A toothed bar rises out of the hood of a soil probe into a rubber bellows. The part to design holds the bellows' lower end, and is the bar's lower end stop. Origin: the bar's axis on top of the hood, z up.

Interfaces
- Bar: 16 mm, slides through without touching.
- Bellows cuff: 25.6 mm inside when slack, 17 mm long, drawn tight by a band clip.
- End stop: a collar on the bar, 25 mm outside, must land at z = 18 with up to 85 N, the drive's push and the probe's weight together.
- Two M5 studs stand up through the hood at x = -27 and 27. Their nuts also hold the hood down.
- A second rod's bearing, 20 mm across, stands at x = 45.

Conditions: rain splashes and dust; the hood is 1.5 mm sheet. Quantity: two a year.

One milled piece of 6061 does three jobs: it seats the rubber, stops the bar and spreads the nuts' force over the thin hood.

The spigot is 26 mm across, so the cuff stretches by 0.4 mm and the clip closes it on a smooth wall. It ends at z = 18, where the collar lands. The bore is 18 mm, 1 mm clear of the bar all round, which leaves a 4 mm wall. The 85 N stop load is far below what that ring can carry.

The base is 2.5 mm thick and 34 mm wide, with R 12 corners and 5.5 mm holes for the studs. It isn't symmetrical. Toward the second rod it stops at x = 34, 1 mm short of that bearing; the other end reaches to x = -42.

Because the base is long and the spigot round, I mill the spigot first and then the flange from the same side, which keeps bore and spigot concentric.

The model, in CadQuery:

```python
"""Bellows flange."""

import cadquery as cq

CLEAR = {2: 2.4, 2.5: 2.9, 3: 3.4, 4: 4.5, 5: 5.5, 6: 6.6, 8: 9}
STUD_X, FLANGE_X, FLANGE_W, FLANGE_T, SPIGOT_D, SPIGOT_TOP = (-27, 27), (-42, 34), 34, 2.5, 26, 18
ROUND_RACK_D = 16

x0, x1 = FLANGE_X
result = (
    cq.Workplane("XY")
    .center((x0 + x1) / 2, 0)
    .rect(x1 - x0, FLANGE_W)
    .extrude(FLANGE_T)
    .edges("|Z")
    .fillet(12)
    .union(cq.Workplane("XY").circle(SPIGOT_D / 2).extrude(SPIGOT_TOP))
    .cut(cq.Workplane("XY").circle(ROUND_RACK_D / 2 + 1).extrude(SPIGOT_TOP))
    .cut(
        cq.Workplane("XY")
        .pushPoints([(x, 0) for x in STUD_X])
        .circle(CLEAR[5] / 2)
        .extrude(FLANGE_T)
    )
)
```
